- Lower half of a robotic lawn mower's sealed body; carries all the works of a 14.7 kg machine. 5,000 a year.
- Datum: ground under the rear axle's middle; x left, y rearward, z up, in mm.
- Lid: closes it at z 204 on a 4 mm sponge cord.
- Wheel drives: 66 square flanges with 45.7 spigots at x ±170, y 0, z 124; 42 mm motors reach in to x ±58. Kerb shock 360 N at x ±214.
- Battery: 86 × 78 × 168, centred at y 7, inserted from below.
- Blades: sweep 260 across at y −200, up to z 69. Their motor passes the floor through an 84 mm bellows neck and slides on 8 mm rods at (±36, −126).
- Casters: 10 mm stems at (±158, −381) turn and drop 10.
- Shell posts: 18 mm heads at (±114, −456) and (±173, 74), resting at z 184; rain reaches them.
- Charging tongue: enters from the front, top at z 174.
- Carrying handle: lifts the whole machine by screws at (±82, 92), from below z 200.8, and at (±70.5, 86.7, 120) on the rear wall. A tail frame is held alike at (±146, 92) and (±99, 86.7, 120).
- Hatches: two alike, 116 × 112 × 3.6, each on a 2 mm sponge gasket; one under the battery, one under the front bay.
- Blade guard: screwed under the floor at (±73, −103) and (±75, −280). The height tower, which holds the rods' tops, stands inside at (±62, −142) and (±62, −120), its foot at z 128.
- Hosed down (IP45).

The part is a deep tray with many bosses and must stay stiff at its seal, so it is moulded in PP-GF30 with 3.2 mm walls that lean 2.5° for release.

- The belly lies at z 52 under the battery and rises to z 112 over the blades. Guide walls leave the pack 0.5 mm a side at their top.
- The rim has a flange 7 mm wide, with a groove 2.85 mm deep that squeezes the cord 29%.
- Slides form a square collar for each drive, with a tube inside that takes the spigot.
- The caster tubes run from z 140 to 204 on ribbed outriggers. A bush seat at each end gives the stem a long base.
- The post seats stand outside the sealed room, and a 4 mm hole drains each.
- A drum rises to z 146 round the spindle, so the bellows has height to fold.
- A recess open to the front takes the charging tongue.
- Most bosses have 3.1 mm cored holes for thread-forming screws.

CAD program (build123d, mm):

```python
"""Lower chassis."""

import functools
import math
from build123d import *

AXLE_Z = 124  # drive wheels, 248 over the lugs
SPINDLE_Y = -200
CUT_LOW = 20
CUT_Z = 50  # the cutting height as drawn
CASTER_X = 158
CASTER_Y = -381
SIDES = (1, -1)
DRAFT, GRIP = 1, 5.6  # degrees on bosses, recesses and collars (ribs lean 0.6); the straight length of a moulded seat
ROOT, RIB_ROOT = 1.5, 0.8  # radii in the inside corners of stiff mouldings: between walls, and at ribs and low steps
POSTS = [(114, -456, 35), (173, 74, 90)]  # x, y, and the way the cap's screws lie
PILOT = 3.1
BOSS = 7.6
SMALL_PILOT = 2.3
SMALL_BOSS = 5.8
GASKET, SQUEEZE = 2, 0.7  # closed-cell sponge; bosses reach through it and set the squeeze
GASKET_GAP = GASKET - SQUEEZE
WALL, TUB_DRAFT = 3.2, 2.5
BELLY_Z = 52
FLOOR_Z = 112
RIM_Z = 204
PLATE_Z = RIM_Z - WALL  # underside of the outriggers and ears
TUB = [(107, -462, 55), (107, -250, 150), (125, -88, 25), (163, -62, 30), (163, 76, 42)]  # at the rim: x, y, radius
TUNNEL = [(260, -620), (260, 2), (45, -54, 150)]  # where the belly rises to the floor over the disc
TUNNEL_RUN = 35
FLANGE, FLANGE_H = 7, 5.4  # the rim
CORD_OUT = 1.8
GROOVE_W = 4.8
GROOVE_H = 2.85
LID_SCREWS = [(66, -471.5), (118, -402), (118, -300), (125, -190), (150, -84), (174, -43), (173, 43), (108, 87)]
TAIL_SCREW = (0, 87)  # the lid's middle screw
OUTRIGGER = [(100, -425), (176, -396, 16), (176, -366, 16), (100, -318)]
OUTRIGGER_RIBS = [((100, -420), (153, -387)), ((100, -381), (150, -381)), ((100, -355), (151, -377)), ((100, -325), (154, -374))]
GUSSETS = (-404, -370, -346, -306)  # along y, under the rim
SOCKET_FOOT, SOCKET_D = 140, 18  # the tube that a caster's stem turns in
FRONT_EAR = [(70, -450), (92, -481, 6), (144, -445, 6), (105, -420)]
REAR_EAR = [(66, 70), (66, 100, 5), (112, 100, 2), (112, 91, 4), (124, 91, 4), (124, 100, 2), (189, 100, 8), (189, 50, 5), (150, 36)]
HANDLE_SCREW, FRAME_SCREW = (82, 92), (146, 92)
HANDLE_TIE, FRAME_TIE, TIE_Y, TIE_Z = 70.5, 99, 86.7, 120  # bosses on the rear wall, which take the pull when the mower is carried
HATCH_X, HATCH_Y, HATCH_T, HATCH_TAB = 58, (-47, 61), 3.6, (30, 65)  # the last: half width and end of the tab at its rear
HATCH_SCREWS = [(52, -31), (52, 46)]
FRONT_HATCH_Y = -336  # the second hatch is the first, turned round
BAY_X, BAY_Y, BAY_TOP = 43.5, (-32.5, 46.5), 105  # the opening behind a hatch, and the walls that guide the pack
DRUM_R, DRUM_TOP, DRUM_HOLE = 56, 146, 42  # the recess for the bellows
NOTCH_X, NOTCH_Y, NOTCH_Z = 36, -424, 194  # the recess for the charging contacts
STEP_X, STEP_Y, STEP_H, STEP_LEDGE = 64, (-450, -408), 6, (47, -402)
BLOCK_SCREW = (25, -449)
STUD = (9, -434)
STUD_RING = 1.5
STUD_SEAT = NOTCH_Z + WALL + 2
CLIPS = [(84, -175), (-84, -175), (50, -266)]
CLIP_Z = 128
CLIP_REACH = 10.5
NECK = 66
NECK_X = 170
NECK_SCREW = 25.5
MOTOR_D = 42
SPIGOT_D = 45.8
O_RING = 2
ROD_D = 10
BUSH = (12, 10, 18, 1)  # its seat, length, flange and its thickness
ARM_TOP = CUT_Z + 158
GUIDE_X = 36
GUIDE_Y = -126
GUIDE_D = 8
SLEEVE_L = 42
STOP_GAP = 0.3  # the carrier meets its stops so far past the ends of its travel
HOME_Y, HOME_Z = -107, 132  # the sensor that finds the lowest cut
TOWER_FOOT = 128
TOWER_SCREWS = [(62, -142), (62, -120)]
GUARD_SCREWS = [(73, -103), (75, -280)]
SEAT_Z = 184
SEAT_D = 20
CAP_SCREW = 17
DRAIN_D, DRAIN_GROOVE = 4, (5, 1)  # the hole in each seat's floor; width and depth of the groove that leads to it under the plunger
HALL_HOLE = 13


def lean(height, degrees=DRAFT):
    return abs(height) * math.tan(math.radians(degrees))


def both(points):
    """The places on the left and their mirror images."""
    return [(s * p[0], *p[1:]) for p in points for s in SIDES]


def paired(solids):
    """The solids on the left and their mirror images."""
    return [solid for left in solids for solid in (left, left.mirror(Plane.YZ))]


def whole(half):
    """A symmetric outline from the corners of its left half; ends on the centre line drop out."""
    half = [p for p in half if p[0]]
    return half + [(-p[0], *p[1:]) for p in reversed(half)]


def oblong(x0, x1, y0, y1, r=0):
    return [(x0, y0, r), (x1, y0, r), (x1, y1, r), (x0, y1, r)]


def outline(corners, grow=0.0, z=0.0):
    """A closed wire through corners (x, y, radius), moved outward by grow."""
    spots = [Vector(c[0], c[1], z) for c in corners]
    hand = math.copysign(1, sum(a.cross(b).Z for a, b in zip(spots, spots[1:] + spots[:1])))
    runs = []
    for k, spot in enumerate(spots):
        before, after = (spot - spots[k - 1]).normalized(), (spots[(k + 1) % len(spots)] - spot).normalized()
        turn = math.atan2(before.cross(after).Z, before.dot(after))
        spot += Vector(before.Y + after.Y, -before.X - after.X) * (hand * grow / (1 + before.dot(after)))
        radius = corners[k][2] if len(corners[k]) > 2 else 0
        if radius:
            radius = max(radius + grow * hand * math.copysign(1, turn), 0.3)
            back = radius * math.tan(abs(turn) / 2)
            runs.append([spot - before * back, spot + (after - before).normalized() * (radius / math.cos(turn / 2) - radius), spot + after * back])
        else:
            runs.append([spot])
    edges = []
    for run, following in zip(runs, runs[1:] + runs[:1]):
        edges += [Edge.make_three_point_arc(*run)] if len(run) > 1 else []
        edges += [Edge.make_line(run[-1], following[0])] if (run[-1] - following[0]).length > 1e-6 else []
    return Wire(edges)


def tapered(corners, *levels, on=Plane.XY):
    """A solid through that outline at levels (height, grow)."""
    return Solid.make_loft([on * outline(corners, grow, z) for z, grow in levels], ruled=True)


def slab(corners, z0, z1, grow=0.0, on=Plane.XY):
    return Solid.extrude(Face(on * outline(corners, grow, z0)), on.z_dir * (z1 - z0))


def drafted(corners, root, tip, grow=0.0, degrees=DRAFT, on=Plane.XY):
    """The outline at height root, narrowing toward height tip."""
    return tapered(corners, (root, grow), (tip, grow - lean(tip - root, degrees)), on=on)


def block(x0, x1, y0, y1, z0, z1):
    return Solid.make_box(abs(x1 - x0), abs(y1 - y0), abs(z1 - z0), Plane((min(x0, x1), min(y0, y1), min(z0, z1))))


def turned(profile, x=0.0, y=0.0, on=Plane.XY):
    """A solid of revolution about z through (x, y); profile: corners (radius, z, rounding)."""
    return (on.location * Pos(x, y)) * Solid.revolve(Face(Plane.XZ * outline(profile)), 360, Axis.Z)


def rod(d, z0, z1, x=0.0, y=0.0, on=Plane.XY):
    return (on.location * Pos(x, y, min(z0, z1))) * Solid.make_cylinder(d / 2, abs(z1 - z0))


def peg(d, root, tip, x=0.0, y=0.0, degrees=DRAFT, on=Plane.XY):
    """A drafted boss or core pin, d across at its tip."""
    return turned([(0, root), (d / 2 + lean(tip - root, degrees), root), (d / 2, tip), (0, tip)], x, y, on)


def rib(a, b, root, tip, thick=1.8, on=Plane.XY):
    """A drafted rib from a to b, thick at its free edge."""
    across = Vector(a[1] - b[1], b[0] - a[0]).normalized() * (thick / 2)
    corners = [(p[0] + s * across.X, p[1] + s * across.Y) for p, s in ((a, 1), (a, -1), (b, -1), (b, 1))]
    return tapered(corners, (root, lean(tip - root, 0.6)), (tip, 0), on=on)


def inside_corners(body, longer=0.0):
    """The edges, longer than that, at which two faces meet in a sharp inside corner."""
    sides = {}
    for face in body.faces():
        for edge in face.edges().filter_by(lambda e: e.length > longer):
            sides.setdefault(edge, []).append((edge, face.normal_at(edge @ 0.5)))
    return ShapeList(edge for (edge, one), (_, other) in (pair for pair in sides.values() if len(pair) == 2) if one.cross(other).dot(edge % 0.5) < -0.5)


def level(edges, *heights):
    """Those of the edges that lie at one of these heights."""
    return edges.filter_by(lambda e: any(abs(e.center().Z - z) < 0.01 for z in heights))


def rounded(*solids, radius=ROOT, longer=0.0):
    """Solids made one, with a radius where they meet."""
    with BuildPart() as joined:
        add(solids)
        fillet(inside_corners(joined, longer), radius)
    return joined.part


def ring_of(count, radius, start=0.0):
    return [(radius * math.cos(a), radius * math.sin(a)) for a in (math.radians(start + 360 * k / count) for k in range(count))]


SIDE_VIEW = Plane.YZ  # sketches in y and z, heights along x
FRONT_VIEW = Plane.XZ  # sketches in x and z, heights along -y


def pilot(d, mouth, end, x=0.0, y=0.0, on=Plane.XY):
    """The cored hole for a thread-forming screw, d across at its mouth."""
    return peg(d - 2 * lean(end - mouth, 0.6), mouth, end, x, y, 0.6, on)


def seat(d, mouth, floor, x=0.0, y=0.0):
    """A seat with a lead-in. It is straight where it grips."""
    way, deep = math.copysign(1, floor - mouth), abs(floor - mouth) - 0.4
    r = d / 2 + lean(max(deep - GRIP, 0), 0.6)
    return turned([(0, mouth), (r + 0.4, mouth), (r, mouth + 0.4 * way), *([(d / 2, floor - GRIP * way)] if deep > GRIP + 0.01 else []), (d / 2, floor), (0, floor)], x, y)


def centred(wide, high, r=0, x=0.0, y=0.0):
    return oblong(x - wide / 2, x + wide / 2, y - high / 2, y + high / 2, r)


def spots(x, y):
    return [(x, y), (-x, y), (-x, -y), (x, -y)]


def beside(x, y, angle, reach):
    """Two places on a line through (x, y)."""
    return [(x + dx, y + dy) for dx, dy in ring_of(2, reach, angle)]


POST_PLACES = [(s * x, y, s * angle) for x, y, angle in POSTS for s in SIDES]
LID_PLACES = [*both(LID_SCREWS), TAIL_SCREW]
HATCH_PLACES = [Pos(0, 0, BELLY_Z), Pos(0, FRONT_HATCH_Y, FLOOR_Z) * Rot(0, 0, 180)]
HATCH_EDGE = whole([(HATCH_X, HATCH_Y[0], 14), (HATCH_X, HATCH_Y[1], 14), (HATCH_TAB[0] + 5, HATCH_Y[1], 5), (*HATCH_TAB, 5)])
BAY = oblong(-BAY_X, BAY_X, *BAY_Y, 5)
RECESS = HATCH_T + GASKET_GAP
TIES = [s * x for x in (HANDLE_TIE, FRAME_TIE) for s in SIDES]
CLIP_SCREWS = [(x + math.copysign(CLIP_REACH, x), y) for x, y in CLIPS]
SLEEVE_Z = ARM_TOP - SLEEVE_L
LOW_STOP = SLEEVE_Z + CUT_LOW - CUT_Z - STOP_GAP


def tunnel(z0, z1, grow=0.0):
    return tapered(whole(TUNNEL), *((z, grow - TUNNEL_RUN * (z - BELLY_Z) / (FLOOR_Z - BELLY_Z)) for z in (z0, z1)))


@functools.cache
def tub_body(wall=0.0):
    with BuildPart() as body:
        add(tapered(whole(TUB), *((z, -wall - (RIM_Z - z) * lean(1, TUB_DRAFT)) for z in (RIM_Z + wall, BELLY_Z + wall))))
        add(tunnel(BELLY_Z - 10, FLOOR_Z + wall, wall * math.hypot(1, TUNNEL_RUN / (FLOOR_Z - BELLY_Z))), mode=Mode.SUBTRACT)
        fillet(body.faces().sort_by(Axis.Z)[0].edges(), 7 - wall)
        fillet(inside_corners(body), ROOT + wall)
        if wall:
            fillet(level(body.edges(), FLOOR_Z + wall).filter_by(lambda e: e.center().Y < GUIDE_Y), ROOT)
    return body.part


def ear(edge, x, y, d, foot, degrees=DRAFT):
    """A plate on the rim, and the tube that hangs from it."""
    return rounded(drafted(edge, RIM_Z, PLATE_Z, degrees=2), peg(d + 3 * ROOT, RIM_Z, PLATE_Z, x, y, 2), peg(d, RIM_Z, foot, x, y, degrees), longer=30)


def neck():
    """The left collar for a motor flange."""
    square, corners = centred(NECK, NECK, 9, 0, AXLE_Z), [centred(16, 16, BOSS / 2, y, AXLE_Z + z) for y, z in spots(NECK_SCREW + 4.1, NECK_SCREW + 4.1)]
    hollow = tapered(square, (149, -3), (NECK_X + 1, -2.6), on=SIDE_VIEW).cut(*(tapered(boss, (148, 0.25), (NECK_X + 2, 0), on=SIDE_VIEW) for boss in corners))
    tube = peg(SPIGOT_D + 5, 150, NECK_X - 0.8 * O_RING, 0, AXLE_Z, on=SIDE_VIEW)
    return (tapered(square, (150, 0.3), (NECK_X, 0), on=SIDE_VIEW) - hollow) + tube


def neck_bore():
    return turned([(0, 150), (MOTOR_D / 2 + 0.8, 150), (MOTOR_D / 2 + 1, 163), (SPIGOT_D / 2 + 0.1, 163), (SPIGOT_D / 2 + 0.15, NECK_X), (0, NECK_X)], 0, AXLE_Z, SIDE_VIEW)


def drain(x, y):
    """Lets the rain out of a post's seat."""
    wide, deep = DRAIN_GROOVE
    return drafted(centred(wide, SEAT_D - 0.6, 2, x, y), SEAT_Z + 2, SEAT_Z - deep) + peg(DRAIN_D, SEAT_Z, SEAT_Z - 4, x, y)


@functools.cache
def make_lower_chassis():
    notch, step = oblong(-NOTCH_X, NOTCH_X, -480, NOTCH_Y, 4), whole([(STEP_X, STEP_Y[0], 6), (STEP_X, STEP_Y[1], 6), (STEP_LEDGE[0] + 4, STEP_Y[1], 1), (*STEP_LEDGE, 4)])
    casters, floor = both([(CASTER_X, CASTER_Y)]), FLOOR_Z + WALL
    cap_screws = [p for post in POST_PLACES for p in beside(*post, CAP_SCREW)]
    ribs = [rib(a, b, RIM_Z, SOCKET_FOOT + 2, 1.4) for a, b in OUTRIGGER_RIBS] + [rib((TUB[0][0] - 6, y), (TUB[0][0] + FLANGE - 1, y), RIM_Z - 1, SOCKET_FOOT - 16, 1.3) for y in GUSSETS]
    ears = [ear(OUTRIGGER, CASTER_X, CASTER_Y, SOCKET_D, SOCKET_FOOT, 0.6), *(ear(edge, x, y, SEAT_D + 5, SEAT_Z - 3) for edge, (x, y, _) in zip((FRONT_EAR, REAR_EAR), POSTS))]
    left_holes = [neck_bore(), *(pilot(PILOT, NECK_X, NECK_X - 10.8, y, AXLE_Z + z, SIDE_VIEW) for y, z in spots(NECK_SCREW, NECK_SCREW))]
    hatch_seat = rounded(drafted(HATCH_EDGE, WALL - 1, RECESS + WALL, WALL), slab(HATCH_EDGE, WALL - 1, WALL, WALL + 0.9), radius=RIB_ROOT)
    bosses = [place * peg(BOSS, RECESS, RECESS + 14, x, y) for place in HATCH_PLACES for x, y in both(HATCH_SCREWS)]
    bosses += [peg(BOSS, FLOOR_Z, FLOOR_Z + 14, x, y) for x, y in both(GUARD_SCREWS)] + [peg(BOSS, FLOOR_Z, TOWER_FOOT, x, y) for x, y in both(TOWER_SCREWS)]
    bosses += [peg(SMALL_BOSS, FLOOR_Z, HOME_Z, s * HALL_HOLE, HOME_Y) for s in SIDES] + [peg(BOSS, FLOOR_Z, CLIP_Z, x, y) for x, y in CLIP_SCREWS]
    bosses += [peg(BOSS, NOTCH_Z, NOTCH_Z + 14, x, y) for x, y in both([BLOCK_SCREW])] + [peg(10, NOTCH_Z, STUD_SEAT, x, y) for x, y in both([STUD])]
    with BuildPart() as tub:
        add(rounded(tub_body(), *paired(ribs), radius=RIB_ROOT, longer=30))
        add([rounded(tub_body(), drafted(whole(TUB), RIM_Z, RIM_Z - FLANGE_H, FLANGE, 2)), *paired(ears)])
        fillet(inside_corners(tub, 28).filter_by(lambda e: e.center().Y < GUSSETS[-1] and abs(e.center().X) > TUB[0][0] + FLANGE), RIB_ROOT)  # the outriggers' ribs
        add([*paired([neck()]), drafted(step, FLOOR_Z + 1, FLOOR_Z - STEP_H)])
        fillet(inside_corners(tub, 40).filter_by(lambda e: e.center().Z < RIM_Z - 2 * FLANGE_H), ROOT)
        # the room, and the walls that stand in it: the notch, the drum, the guide rods' seats, the pack's guide, the hatches' seats
        add((tub_body(WALL) + drafted(step, floor + 1, floor - STEP_H, -WALL)) - drafted(notch, FLOOR_Z - STEP_H, NOTCH_Z + WALL, WALL), mode=Mode.SUBTRACT)
        add([peg(2 * DRUM_R, FLOOR_Z, DRUM_TOP, 0, SPINDLE_Y), *(peg(GUIDE_D + 5, FLOOR_Z, LOW_STOP, s * GUIDE_X, GUIDE_Y) for s in SIDES)])
        fillet(inside_corners(tub).filter_by(lambda e: abs(e.center().X) < STEP_X and e.center().Z < RIM_Z - FLANGE_H), ROOT)
        add([rounded(HATCH_PLACES[0] * hatch_seat, drafted(BAY, BELLY_Z + WALL, BAY_TOP, 2.8, 0.6)) & tub_body(), HATCH_PLACES[1] * hatch_seat])
        add(rounded(tub.part & block(-HATCH_TAB[0] - 2, HATCH_TAB[0] + 2, HATCH_Y[1], 100, BELLY_Z + RECESS + 2, BELLY_Z + RECESS + 2 * WALL)))  # where the seat's tab meets the rear wall
        # recesses from below
        add([peg(2 * (DRUM_R - WALL), FLOOR_Z - 1, DRUM_TOP - WALL, 0, SPINDLE_Y), drafted(notch, FLOOR_Z - STEP_H - 1, NOTCH_Z)], mode=Mode.SUBTRACT)
        fillet(level(inside_corners(tub), DRUM_TOP - WALL, NOTCH_Z), ROOT)
        add([place * drafted(HATCH_EDGE, -1, RECESS, 0.6) for place in HATCH_PLACES], mode=Mode.SUBTRACT)
        add([tapered(BAY, (BELLY_Z, 0.6), (BAY_TOP + 1, 0)), HATCH_PLACES[1] * drafted(BAY, 0, 10, 0.5), rod(2 * DRUM_HOLE, FLOOR_Z, DRUM_TOP + 1, 0, SPINDLE_Y)], mode=Mode.SUBTRACT)
        # screw bosses: in the room, round the rim, on the rear wall
        add(bosses)
        fillet(level(inside_corners(tub, 25), floor, NOTCH_Z + WALL).filter_by(GeomType.CIRCLE).filter_by(lambda e: e.is_closed), RIB_ROOT)
        add([peg(13, RIM_Z, PLATE_Z, x, y, 2) + peg(BOSS, RIM_Z, RIM_Z - 14, x, y) for x, y in LID_PLACES] + [peg(BOSS, RIM_Z, RIM_Z - 14, x, y) for x, y in cap_screws])
        add([peg(BOSS, RIM_Z - 1, PLATE_Z + 14, x, y) for x, y in both([HANDLE_SCREW, FRAME_SCREW])] + [peg(BOSS, -70, -TIE_Y, x, TIE_Z, on=FRONT_VIEW) for x in TIES])
        # groove for the cord seal
        add(drafted(whole(TUB), RIM_Z + 1, RIM_Z - GROOVE_H, CORD_OUT + GROOVE_W / 2) - slab(whole(TUB), RIM_Z - 9, RIM_Z + 2, CORD_OUT - GROOVE_W / 2), mode=Mode.SUBTRACT)
        # seats: the stems' bushes, post plungers, guide rods
        add([seat(BUSH[0], RIM_Z, RIM_Z - BUSH[1], x, y) + seat(BUSH[0], SOCKET_FOOT, SOCKET_FOOT + BUSH[1], x, y) + peg(ROD_D + 0.4, RIM_Z, SOCKET_FOOT, x, y, 0.6) for x, y in casters], mode=Mode.SUBTRACT)
        add([peg(SEAT_D, RIM_Z + 1, SEAT_Z, x, y) for x, y, _ in POST_PLACES] + [seat(GUIDE_D + 0.05, LOW_STOP, floor, s * GUIDE_X, GUIDE_Y) for s in SIDES], mode=Mode.SUBTRACT)
        fillet(level(inside_corners(tub), SEAT_Z), RIB_ROOT)
        add([drain(x, y) for x, y, _ in POST_PLACES], mode=Mode.SUBTRACT)
        # screw holes
        add(paired(left_holes), mode=Mode.SUBTRACT)
        holes = [pilot(PILOT, RIM_Z, RIM_Z - 12, x, y) for x, y in LID_PLACES + cap_screws] + [pilot(PILOT, PLATE_Z, PLATE_Z + 12, x, y) for x, y in both([HANDLE_SCREW, FRAME_SCREW])]
        holes += [place * pilot(PILOT, RECESS, RECESS + 12, x, y) for place in HATCH_PLACES for x, y in both(HATCH_SCREWS)]
        holes += [pilot(PILOT, FLOOR_Z, FLOOR_Z + 12, x, y) for x, y in both(GUARD_SCREWS)] + [pilot(PILOT, TOWER_FOOT, floor, x, y) for x, y in both(TOWER_SCREWS)]
        holes += [pilot(PILOT, CLIP_Z, floor, x, y) for x, y in CLIP_SCREWS] + [pilot(PILOT, -TIE_Y, 12.5 - TIE_Y, x, TIE_Z, FRONT_VIEW) for x in TIES]
        holes += [pilot(SMALL_PILOT, HOME_Z, floor + 1, s * HALL_HOLE, HOME_Y) for s in SIDES] + [pilot(PILOT, NOTCH_Z, NOTCH_Z + 12, x, y) for x, y in both([BLOCK_SCREW])]
        add(holes + [rod(4.2, NOTCH_Z, STUD_SEAT, x, y) + rod(4 + 1.6 * STUD_RING, NOTCH_Z, NOTCH_Z + 1.3 * STUD_RING, x, y) for x, y in both([STUD])], mode=Mode.SUBTRACT)  # with seats for the studs' O-rings
    return tub.part


result = make_lower_chassis()
```
